- Closes the rear of a robot's base, 600 x 112 mm, and comes off for service. Datum: middle of the lower edge, seen from behind; x right, z up.
- Base walls: M4 at x ±284, z 46, and x ±278, z 95.
- Electrics tray: M4 at x ±120, z 24.
- Fan inside, 60 square, 57 bore, 31 hub, at x -20, z 65; four M4 on 50 x 50.
- Fused mains inlet at x -215, z 56: opening 27.5 x 32, snaps into 1.5 mm.
- Air filter outside at x 235, z 88: M4, 20 apart, 120 g.
- M4 earth studs at x -180 and -246, z 84, for the inlet and the base.
- Fingers must not reach the fan. Loads are plug pulls only.
- 300 a year; dusty workshop.

All the work here is openings in one plane, so it is a flat laser-cut sheet with no bends. DC01 steel 1.5 mm thick suits the inlet's snaps and holds pressed-in earth studs. White powder coat protects it, with the earth spots masked.

The fan's grille is cut straight into the panel as eight slots, 4 mm wide at 6.5 mm pitch, with lengths from 33 to 56 mm that follow the fan's circle. Together they open about 1,470 mm², of which some 1,020 mm² lie clear of the fan's hub. The fan's own ring between hub and bore has 1,800 mm², so the grille takes about four tenths of the passage. A finger cannot enter 4 mm.

The two tray screws pass through this panel, so the same removal frees the tray. The inlet's earth has a stud of its own and does not share one with the lead to the base. Corners are rounded 2 mm, and the rim is chamfered 0.25 mm on both faces.

The model, in build123d:

```python
"""Rear panel, drawn lying flat: y here is the brief's z, and z runs outward from the inner face."""

import math
from collections import namedtuple
from build123d import *

X = Vector(1, 0, 0)
Z = Vector(0, 0, 1)
CUT = Mode.SUBTRACT
PITCH = {3: 0.5, 4: 0.7, 5: 0.8, 6: 1, 8: 1.25}  # ISO metric coarse
CORE = {3: 2.5, 4: 3.3, 5: 4.2, 6: 5, 8: 6.8}
CLEAR = {3: 3.4, 4: 4.5, 5: 5.5, 6: 6.6, 8: 9}
COUNTERBORE = {3: 6, 4: 8, 5: 10, 6: 12}
LEAD_IN = 0.4  # chamfer at the mouth of a seat
EDGE_BREAK = 0.25
COUNTERSINK = 2.24  # ISO 10642 head, in thread diameters
Holes = namedtuple("Holes", "kind size at into depth sink mouth", defaults=[0, 0])
Pocket = namedtuple("Pocket", "at into along length width radius depth through mouth", defaults=[False, 0])
Pan = namedtuple("Pan", "t length width sides")


def grid(xs, ys, zs):
    xs, ys, zs = (v if isinstance(v, (list, tuple)) else [v] for v in (xs, ys, zs))
    return [(x, y, z) for x in xs for y in ys for z in zs]


def pair(half, middle=0):
    return [middle - half, middle + half]


def row(count, step, middle=0):
    return [middle + (k - (count - 1) / 2) * step for k in range(count)]


def level(points, z):
    return [(p[0], p[1], z) for p in points]


def carried(frame, points):
    return [tuple((frame * Pos(*p)).position) for p in points]


BASE_W = 600
BASE_H = 112
SIDE_PORTS = [(-16, 46, 90), (-22, 95, 270)]
TRAY = Pan(2, 510, 480, {90: 22, 270: 14})
TRAY_LIFT = 10
TRAY_REAR = grid(pair(120), TRAY.width / 2, 14)
REAR_T = 1.5
FAN_AT = (-20, 65, 0)
FAN_HOLES = grid(pair(25), pair(25), 0)
INLET_AT, INLET_CUT = (-215, 56, REAR_T), (27.5, 32)  # cut-out of a fused C14 inlet
REAR_EARTH = Holes("pressed", 4, [(-180, 84, 0), (-246, 84, 0)], Z, REAR_T)  # the inlet's earth, and the lead to the base
AIR_FILTER_AT = (235, 88, REAR_T)
REAR_SCREWS = Holes("clear", 4, [(hand * (BASE_W / 2 + x), z, REAR_T) for hand in (-1, 1) for x, z, _ in SIDE_PORTS], -Z, REAR_T)
TRAY_SCREWS = Holes("clear", 4, [(x, TRAY_LIFT + z, REAR_T) for x, _, z in TRAY_REAR], -Z, REAR_T)
FAN_SCREWS = Holes("clear", 4, level(carried(Pos(FAN_AT), FAN_HOLES), REAR_T), -Z, REAR_T)
AIR_FILTER_HOLES = grid(pair(10), 0, 0)
AIR_FILTER_SCREWS = Holes("clear", 4, level(carried(Pos(AIR_FILTER_AT), AIR_FILTER_HOLES), 0), Z, REAR_T)
FAN_VENTS = [Pocket(grid(FAN_AT[0], pair(y, FAN_AT[1]), REAR_T), -Z, X, round(2 * math.sqrt(28**2 - y**2)), 4, 2, REAR_T, True, EDGE_BREAK)
             for y in row(8, 6.5) if y > 0]
REAR_CUTS = [REAR_SCREWS, TRAY_SCREWS, REAR_EARTH, FAN_SCREWS, AIR_FILTER_SCREWS, Pocket([INLET_AT], -Z, X, *INLET_CUT, 1, REAR_T, True), *FAN_VENTS]


def block(xs, ys, zs, mode=Mode.ADD):
    with Locations(tuple(sum(v) / 2 for v in (xs, ys, zs))):
        Box(*(abs(b - a) for a, b in (xs, ys, zs)), mode=mode)


def rod(d, z0, z1, mode=Mode.ADD):
    with Locations((0, 0, (z0 + z1) / 2)):
        Cylinder(d / 2, abs(z1 - z0), mode=mode)


def facing(point, way):
    """A place whose z points that way."""
    return Plane(origin=point, z_dir=way).location


def hole_d(holes):
    return CLEAR[holes.size] if holes.kind in ("clear", "sunk") else holes.size


def rounded(length, width, radius):
    if 2 * radius < width:
        RectangleRounded(length, width, radius)
    elif length > width:
        SlotOverall(length, width)
    else:
        Circle(radius)


def machine(cuts):
    """Takes holes and pockets out of the piece that is being built."""
    for cut in cuts:
        if isinstance(cut, Pocket):
            with BuildSketch(*[Plane(p, cut.along, cut.into) for p in cut.at]) as sketch:
                rounded(cut.length, cut.width, cut.radius)
            extrude(sketch.sketch, cut.depth, dir=cut.into, mode=CUT)
            if cut.mouth:
                chamfer(edges(Select.LAST).group_by(Axis((0, 0, 0), cut.into))[0], cut.mouth)
            continue
        with Locations(*[facing(p, cut.into) for p in cut.at]):
            rod(hole_d(cut), 0, cut.depth, CUT)
            if cut.kind == "blind":
                rod(CORE[cut.size], 0, cut.depth + 2 * PITCH[cut.size], CUT)
            if cut.kind == "sunk":
                head = COUNTERSINK * cut.size / 2
                Cone(head, 0, head, align=(Align.CENTER, Align.CENTER, Align.MIN), mode=CUT)
            if cut.kind == "dowel":
                with Locations((0, 0, cut.depth)):
                    Cone(cut.size / 2, 0, 0.3 * cut.size, align=(Align.CENTER, Align.CENTER, Align.MIN), mode=CUT)
            if cut.kind in ("reamed", "dowel"):
                Cone(cut.size / 2 + LEAD_IN, cut.size / 2 - LEAD_IN, 2 * LEAD_IN, align=(Align.CENTER, Align.CENTER, Align.MIN), mode=CUT)
            if cut.sink:
                rod(COUNTERBORE[cut.size], 0, cut.sink, CUT)
            if cut.mouth:
                rim = COUNTERBORE[cut.size] / 2
                Cone(rim + cut.mouth, rim - cut.mouth, 2 * cut.mouth, align=(Align.CENTER, Align.CENTER, Align.MIN), mode=CUT)


xs = pair(BASE_W / 2)
ys = (0, BASE_H)
zs = (0, REAR_T)
cuts = REAR_CUTS
corner = 2
broken = (Z, -Z)

with BuildPart() as slab:
    block(xs, ys, zs)
    if corner:
        fillet(slab.edges().filter_by(Axis.Z), corner)
    for way in broken:
        chamfer(slab.edges().group_by(Axis((0, 0, 0), way))[-1], EDGE_BREAK)
    machine(cuts)

result = slab.part
```
